- This is the grip surface on a floor lamp's column, where a hand steadies the lamp while the other sets its height.
- It covers a steel cylinder 28 mm in diameter and 54 mm long.
- A brass ring closes each end of the cylinder. Both rings are 32 mm across, with flat faces out to 30 mm diameter and rounded edges beyond.
- The covering should feel warm and must not stand out beyond the rings.
- The lamp is seen mostly from the front.
- It is handled daily with dry hands, indoors, and must not slip round or along the cylinder.
- 1,200 are needed a year.

Leather feels warmer than bare metal and wears well under the hand. A thickness of 1 mm brings the 28 mm cylinder to 30 mm, exactly the flat part of each end ring. The leather's edges are then covered, and the rings stand 1 mm proud to protect them.

The wrap fills the full 54 mm between the rings, so no steel shows. Laid flat, it is a strip about 91 mm long, the circumference at the middle of its thickness. The ends meet in a straight butt seam with a 0.1 mm gap. An overlap would make a ridge under the palm. The seam faces the back, out of sight.

A steel-rule die cuts the plain rectangle. It is rolled on a form and glued over its whole face, which stops it from creeping.

The part in CadQuery (millimetres):

```python
"""Cuff wrap."""

import cadquery as cq

LEATHER_T = 1
SEAM_GAP = 0.1
CUFF_D, CUFF_L = 30, 54


def make_tube(d, wall, length):
    return cq.Workplane("XY").circle(d / 2).circle(d / 2 - wall).extrude(length)


d = CUFF_D
length = CUFF_L

wrap = make_tube(d, LEATHER_T, length).cut(
    cq.Workplane("XY").box(SEAM_GAP, d, length, centered=(True, False, False))  # seam at the back
)

result = wrap
```
